Each hand grip on a lifting tool's handle needs a support that stands on a flat control plate. The plate has two 6.6 mm holes, 15 mm apart across the grip's direction. The grip's bar is 22 mm across with an M12 stud 16 mm long. It should point back toward the operator, rise 16 degrees from the plate, and start 34 mm above it so that fingers fit beneath. Somebody may pull with 150 N at the bar's end, 120 mm out. With two per tool we need 40 a year.

The bar has to rise at 16 degrees, and its shoulder needs a square face to tighten against. So I lean the post's back face by the same 16 degrees and tap M12 square into it, 34 mm up. The thread runs out through the front, about 19 mm long, so the 16 mm stud never bottoms before the shoulder seats.

The foot is 28 x 30 mm. An upward pull at the bar's end tips the post about its front edge with 150 x 0.134 = 20 N m. The two M6 screws stand 14 mm from that edge and take about 0.7 kN each, in threads 13 mm deep.

A milled 6061 block, 48 mm high, does this in one piece. The slanting seat and the foot are tapped in a jig, and the post is anodised because hands touch it.

The model, in FreeCAD:

```python
"""Grip post, drawn on its side: y is up from the control plate, z runs across the post, and the grip points toward -x."""

import math
import FreeCAD as App
import Part
from FreeCAD import Vector

PLUS_Y = Vector(0, 1, 0)
BOTH = (-1, 1)  # near side, far side
PITCH = {4: 0.7, 5: 0.8, 6: 1, 8: 1.25, 10: 1.5, 12: 1.75, 16: 1.5, 22: 1, 9.73: 0.907}
TAP_DRILL = {4: 3.3, 5: 4.2, 6: 5, 8: 6.8, 10: 8.5, 12: 10.2, 16: 14.5, 9.73: 8.8}


def sin(degrees):
    return math.sin(math.radians(degrees))


def cos(degrees):
    return math.cos(math.radians(degrees))


POST_L = 28
POST_W = 30
POST_H = 48
POST_SCREW_SPAN = 15
GRIP_RISE = 34
GRIP_BEND = 16
GRIP_STUD = 12


def extrude_outline(corners, amount):
    """A prism on a polygon of corners (x, y) or (x, y, fillet radius)."""
    points = [Vector(corner[0], corner[1], 0) for corner in corners]
    prism = Part.Face(Part.makePolygon(points + points[:1])).extrude(Vector(0, 0, amount))
    for x, y, *own in corners:
        if own:
            middle = Vector(x, y, amount / 2)
            edges = [e for e in prism.Edges if e.CenterOfMass.distanceToPoint(middle) < 1e-4]
            prism = prism.makeFillet(own[0], edges)
    return prism


def pilot_depth(d, depth):
    """A blind thread's tap drill goes three pitches deeper."""
    return depth + math.ceil(3 * PITCH[d])


def drill(part, spots, d, depth, kind, way):
    """Cuts a group of holes into the part. Kinds: tap (through), blind tap."""
    for spot in spots:
        part = part.cut(Part.makeCylinder(d / 2, depth, spot, way))
        if kind == "blind tap":
            part = part.cut(Part.makeCylinder(TAP_DRILL[d] / 2, pilot_depth(d, depth), spot, way))
    return part


POST_LEAN = sin(GRIP_BEND) / cos(GRIP_BEND)
POST_OUTLINE = [(-POST_L / 2, 0), (POST_L / 2, 0), (POST_L / 2, POST_H, 4), (POST_H * POST_LEAN - POST_L / 2, POST_H, 2)]
GRIP_ROOT = Vector(GRIP_RISE * POST_LEAN - POST_L / 2, GRIP_RISE, POST_W / 2)
POST_GRIP_HOLE = ([GRIP_ROOT], GRIP_STUD, POST_L - 4, "tap", Vector(cos(GRIP_BEND), -sin(GRIP_BEND), 0))
POST_HOLES = ([Vector(0, 0, (POST_W + side * POST_SCREW_SPAN) / 2) for side in BOTH], 6, 13, "blind tap", PLUS_Y)


def make_grip_post():
    post = extrude_outline(POST_OUTLINE, POST_W)
    post = drill(post, *POST_GRIP_HOLE)
    post = drill(post, *POST_HOLES)
    return post.removeSplitter()


result = make_grip_post()
Part.show(result)
```
